Four long bolts hold a flameproof motor together from end to end. A 15 bar test pushes its ends apart with 6.3 kN in all.

Distances in mm, forward from the seat under the bolt's head:
- The seat is a washer, 9 outside and 4.3 inside.
- The bolt passes a 4.5 mm hole, then open ducts.
- An M4 thread insert lies from 174.2 to 180. All of it must be used.
- The hole behind the insert ends at 182.1, and the bolt must not touch it.
- The head stands in a 9.4 mm spot face beside a casting, so only a key from behind reaches it.

Each bolt is tightened to 2.5 kN. The aluminium body outgrows it when warm and raises that to 4.4 kN.

The motor stands in a damp paint area. Quantity: 6,000 a year.

Warm running is the worst case: 4.4 kN on the M4 thread's 8.78 mm² is 500 MPa. Class 10.9, which yields at 940 MPa, leaves room for the test pressure's share on top. The bolt is cold headed from 23MnB4 wire, thread rolled, hardened and blackened. Blackening protects little against damp, so the heads must be checked for rust.

It is 181 mm long under the head. The tip passes the insert by 1 mm and stays 1.1 mm off the hole's floor.

The shank is 3.55 mm, the size on which an M4 thread is rolled, so the wire needs no second diameter. It also stretches well: 2.5 kN over 167 mm gives about 0.2 mm, so a little settling in the joints costs little tension. The thread is 14 mm long, more than the insert needs.

The head is 7 mm across and 4 mm high, clear of the spot face's wall. A 3 mm hexagon socket, 2.2 mm deep, takes a key from behind.

The corner between shank and head has a radius of 0.25 mm. If it were sharp, a hardened bolt would crack there first; an M4 head needs at least 0.2 mm. At 0.25 mm that is 4.05 mm across, which still clears the washer's 4.3 mm hole.

The part in CadQuery (millimetres):

```python
"""Tie bolt. z = 0 is the seat under its head; forward in the motor is -z, so the tip lies at z = -181."""

import math

import cadquery as cq

TIE_L = 181

TIE_SHANK, TIE_THREAD_L, TIE_HEAD, TIE_KEY = 3.55, 14, (7, 4), (3, 2.2)  # M4 rolled on the wire's size; socket and its depth
TIE_HEAD_R = 0.25  # under the head, against cracks; clears the washer's 4.3 mm hole

bolt = (
    cq.Workplane("XZ")
    .moveTo(0, -TIE_L)
    .lineTo(4 / 2, -TIE_L)
    .lineTo(4 / 2, TIE_THREAD_L - TIE_L)
    .lineTo(TIE_SHANK / 2, TIE_THREAD_L - TIE_L)
    .lineTo(TIE_SHANK / 2, -TIE_HEAD_R)
    .tangentArcPoint((TIE_SHANK / 2 + TIE_HEAD_R, 0), relative=False)
    .lineTo(TIE_HEAD[0] / 2, 0)
    .lineTo(TIE_HEAD[0] / 2, TIE_HEAD[1] - 0.4)
    .lineTo((TIE_HEAD[0] - 0.8) / 2, TIE_HEAD[1])
    .lineTo(0, TIE_HEAD[1])
    .close()
    .revolve(360, (0, 0, 0), (0, 1, 0))
)
socket = (
    cq.Workplane("XY", origin=(0, 0, TIE_HEAD[1]))
    .polygon(6, TIE_KEY[0] / math.cos(math.pi / 6))
    .extrude(-TIE_KEY[1])
)

result = bolt.cut(socket)
```
